We need something to make four lockbox dials click, 100,000 sets a year, in a chamber that rain can enter. The dials are 17.5 mm across, on one axis at 9.2 mm pitch. Each has ten rim grooves, 1.8 mm wide and 0.6 mm deep. Beside them a flat wall runs parallel to the axis, 10.4 mm from it, so only 1.65 mm is free between wall and rims. The dials have about 0.25 mm of play, and give way that far from the wall before they bear. Ribs start 2 mm out from the wall and leave 5.5 mm slots at the dials.

Along the axis there is 33.6 mm of room. Across it, the two shells leave from 6.8 mm in front of the axis to 8.7 mm behind. Nothing may be screwed or glued in. An elderly thumb must turn each dial easily, so aim for 1 to 4 N at the rim.

With 1.65 mm of depth there is no room for balls and coil springs, so one strip serves all four dials. It is 0.15 mm stainless spring steel, type 301, cut and bent in a progressive die.

Four fingers, 4.2 mm wide, arch off a common 33 mm spine and slide on the wall at their toes. Each nose faces the dial's axis. As a beam on a 13.6 mm span, a finger gives about 4 N/mm. Pressed back 0.45 mm in a groove and 0.8 mm on a land, it pushes with about 1.7 and 3 N. The nose's 30° flanks, with 9° for friction, turn that into 1.7 × tan 39° ≈ 1.4 N at the rim as a step begins.

Bends have a 1.2 mm inside radius, eight thicknesses, to avoid cracking. A strut from the middle of the spine reaches across to the other shell; at 15.1 mm overall, the comb is located by the shells alone.

The model, in FreeCAD:

```python
"""Detent comb. Four low arches with round noses stand on the flat wall beside the dials, and a strut sets the comb between the shells. It is drawn unloaded:
in its groove each nose is pressed back 0.45 (1.7 N), on a land 0.8 (3 N), once the dial's play is taken up.
The origin is the middle of the spine's edge: x runs back along the wall, level with the dials' axis at 6.6, y along that axis, and z from the wall to the dials."""

from math import atan2, copysign, cos, radians, sin, tan
import FreeCAD as App
import Part
from FreeCAD import Vector

HALF = 10.5
WALL = 1.8
END_PLAY = 0.2
DIALS = 4
PITCH = 9.2
DIAL_Y0 = 39.8
DIAL_Y = [DIAL_Y0 + i * PITCH for i in range(DIALS)]
STACK_Y = (DIAL_Y[0] - PITCH / 2, DIAL_Y[-1] + PITCH / 2)
COMB_T, COMB_L, COMB_EDGE_Z, COMB_RISE, NOSE_HALF, NOSE_SLOPE = 0.15, 33, 6.6, 2.75, 1.5, 30
FINGER_W, SPINE_W, TOE_W, STRUT_W, STRUT_BEND, COMB_Z = 4.2, 1.2, 0.8, 2.6, 2, HALF - WALL - END_PLAY
NOSE_U, NOSE_FOOT, TOE_U = COMB_EDGE_Z - 0.15, COMB_RISE - NOSE_HALF * tan(radians(NOSE_SLOPE)), 13.6
FINGER = [(0, 0), (NOSE_U - NOSE_HALF, NOSE_FOOT), (NOSE_U, COMB_RISE), (NOSE_U + NOSE_HALF, NOSE_FOOT), (TOE_U, 0), (TOE_U + TOE_W, 0)]
COMB_BEND_R, COMB_SLOPE = 1.2, atan2(NOSE_FOOT, NOSE_U - NOSE_HALF)


def strip(y, width, line):
    """Sheet strip of thickness COMB_T centred on a polyline in XZ, with its bends rounded."""
    pts = [Vector(x, y - width / 2, z) for x, z in line]
    dirs = [(b - a).normalize() for a, b in zip(pts, pts[1:])]
    normals = [Vector(-d.z, 0, d.x) for d in dirs]
    half, r = COMB_T / 2, COMB_BEND_R + COMB_T / 2

    def bends(side):
        """Start, middle and end of each bend's arc on one face of the sheet."""
        arcs = []
        for i, p in enumerate(pts[1:-1]):
            d0, d1, n0, n1 = dirs[i], dirs[i + 1], normals[i], normals[i + 1]
            turn = copysign(1, d1.cross(d0).y)
            setback = r * tan(d0.getAngle(d1) / 2)
            centre = p - d0 * setback + n0 * (r * turn)
            arcs.append((
                p - d0 * setback + n0 * (side * half),
                centre + (p - centre).normalize() * (r - side * turn * half),
                p + d1 * setback + n1 * (side * half),
            ))
        return arcs

    start, end = normals[0] * half, normals[-1] * half
    outline = []
    last = pts[0] + start
    for a, m, b in bends(1):
        outline += [Part.LineSegment(last, a), Part.Arc(a, m, b)]
        last = b
    outline += [Part.LineSegment(last, pts[-1] + end), Part.LineSegment(pts[-1] + end, pts[-1] - end)]
    last = pts[-1] - end
    for a, m, b in reversed(bends(-1)):
        outline += [Part.LineSegment(last, b), Part.Arc(b, m, a)]
        last = a
    outline += [Part.LineSegment(last, pts[0] - start), Part.LineSegment(pts[0] - start, pts[0] + start)]
    wire = Part.Wire([curve.toShape() for curve in outline])
    return Part.Face(wire).extrude(Vector(0, width, 0))


knee = (STRUT_BEND * cos(COMB_SLOPE), STRUT_BEND * sin(COMB_SLOPE))
spine = [FINGER[0], (SPINE_W * cos(COMB_SLOPE), SPINE_W * sin(COMB_SLOPE))]
fingers = [(y - sum(STACK_Y) / 2, FINGER_W, FINGER) for y in DIAL_Y]

comb = strip(0, COMB_L, spine)
for y, width, line in (*fingers, (0, STRUT_W, [FINGER[0], knee, (COMB_EDGE_Z + COMB_Z, knee[1])])):
    comb = comb.fuse(strip(y, width, line))

result = comb.removeSplitter()
Part.show(result)
```
